At the mouth of a blower housing, this piece has to guide the air into a guard in the cabinet wall and press a foam seal, 10 mm wide, against that wall. Measured from the guard's centre, the guard's holes fill a 64 mm square; the housing's mouth is open from 41 mm left to 39.5 mm right and from 39 mm below to 55 mm above, with sheet 1.5 mm thick over and under it. A deck with its sealant comes down to 60 mm above the centre, and the cabinet's side wall is 50 mm to the right. We build 500 a year.

The mouth is taller than the guard and sits off its centre, so the flange must both frame the outlet and blank off the top of the mouth. A flat plate does that: 2 mm DC01, laser cut, welded to the housing and powder coated with it.

The opening is 76 mm square with 3 mm corners, which leaves 6 mm round the guard's holes. The 10 mm rim for the seal makes the plate 96 mm wide, 2 mm short of the side wall.

Below the centre it reaches 48 mm. Above, it goes up to 59.5 mm, which covers the mouth and its 1.5 mm roof at 56.5 mm and still stays 0.5 mm under the sealant.

The model, in CadQuery:

```python
"""Outlet flange."""

import cadquery as cq

PLATE = 1.5
THICK = 2
BEAD = 1.5  # the sealant hangs this far below the deck
EXHAUST = (108.5, 81)
INLET_GAP = 3.5
SCROLL_Z = 42
SCROLL_H = 94
OUTLET, OUTLET_RIM = 76, 10
SPACER_L = PLATE + INLET_GAP
DECK_Z = SCROLL_Z + SCROLL_H + PLATE + SPACER_L

rim, top = OUTLET / 2 + OUTLET_RIM, DECK_Z - BEAD - EXHAUST[1] - 0.5
opening = cq.Workplane("XY").rect(OUTLET, OUTLET).extrude(THICK).edges("|Z").fillet(3)
flange = (
    cq.Workplane("XY")
    .center(0, (top - rim) / 2)
    .rect(2 * rim, top + rim)
    .extrude(THICK)
    .edges("|Z")
    .fillet(3)
    .cut(opening)
)

result = flange
```
